Each rotor of a small power harrow turns on a short upright shaft. Heights are from the underside of the tine carrier at its lower end.

- Carrier: 0 to 6, bore 8.02, held by a 2 mm cross pin at 3.
- Lip seal for an 8 mm shaft: 8 to 11.
- Lower bearing, 8 x 19 x 6: 11 to 17.
- Gear hub, bore 6.02: 17.8 to 25.8, driven by a 2 x 2 x 8 round-ended key.
- Upper bearing, 6 x 19 x 6: 26 to 32, with free room to 32.5.
- Gear and bearings must go on by hand, without a press.
- Worst case, a stone: 2 N m of torque, and 94 N sideways at 52 below the carrier. That load turns with the shaft.
- Wet soil below the seal, grease above.
- 240 a year.

Soil water reaches the seal's track, so the steel must resist both rust and wear: 420 stainless, which does both only when hardened. The shaft is turned, milled and drilled soft, hardened to about 50 HRC, ground on its journals and seal track, and passivated.

The shaft steps from 8 mm at the carrier to 6 mm at the gear. Between them a flange, 10.4 wide and 0.8 thick, fills the gap from lower bearing to gear hub and sets both heights. The shaft ends at 31.8, inside the upper bearing, and 0.2 of float remains above the gear.

Both journals are 0.01 under size. Since the load turns with the shaft, the inner rings do not creep, and everything slips on.

The stone's 94 N loads the upper bearing with 94 x 66 / 15 = 414 N. At the key seat's lower end this bends the 6 mm part by 4.6 N m, about 300 MPa with the seat cut out. That is the weakest section. Soft 420 yields at about 345 MPa, which would leave little in hand; hardened, it yields above 1000. The cross hole lies a quarter turn from the key.

The model, in CadQuery:

```python
"""Rotor shaft. z = 0 is the upper face of the harrow's head, 34 above the carrier's underside."""

import cadquery as cq

LEAD_IN = 0.4  # chamfer at seats and shaft ends
KEYED_SHAFT = 6
KEY = 2
KEY_L = 8
STOUT_BEARING = (6, 19, 6)
HEAD_SPINE = 8
ROTOR_COLLAR = 10.4
ROTOR_HUB = 8
ROTOR_FLANGE, ROTOR_FLOAT, SLIP = 0.8, 0.2, 0.02  # gear and bearings slip on, against the shaft's flange
SOLE_BEARING = (8, 19, 6)  # 698
ROTOR_GEAR_Z = -HEAD_SPINE - ROTOR_FLOAT - ROTOR_HUB / 2
CARRIER_Z = -34
CARRIER_T = 6
CARRIER_PIN = 2

KEYSEAT_FLOOR, CARRIER_PIN_Z = 1.8, CARRIER_Z + CARRIER_T / 2
ROTOR_JOURNALS = (SOLE_BEARING[0] - SLIP / 2, KEYED_SHAFT - SLIP / 2)  # the load turns with the shaft, so the inner rings may slide


def rotor_shaft_outline():
    (lower, upper), flange, c = (d / 2 for d in ROTOR_JOURNALS), ROTOR_COLLAR / 2, LEAD_IN
    seat, top = ROTOR_GEAR_Z - ROTOR_HUB / 2, STOUT_BEARING[2] - HEAD_SPINE - ROTOR_FLOAT
    outside = [(lower - c, CARRIER_Z), (lower, CARRIER_Z + c), (lower, seat - ROTOR_FLANGE), (flange, seat - ROTOR_FLANGE), (flange, seat), (upper, seat), (upper, top - c), (upper - c, top)]
    return outside + [(0, top), (0, CARRIER_Z)]


keyseat = (
    cq.Workplane("YZ", origin=(KEYSEAT_FLOOR, 0, ROTOR_GEAR_Z))
    .slot2D(KEY_L, KEY, 90)
    .extrude(KEY)
)
pin_hole = (
    cq.Workplane("XZ", origin=(0, 0, CARRIER_PIN_Z))
    .circle(CARRIER_PIN / 2)
    .extrude(ROTOR_COLLAR, both=True)
)

shaft = (
    cq.Workplane("XZ")
    .polyline(rotor_shaft_outline())
    .close()
    .revolve(360, (0, 0, 0), (0, 1, 0))
    .cut(keyseat)
    .cut(pin_hole)
)

result = shaft
```
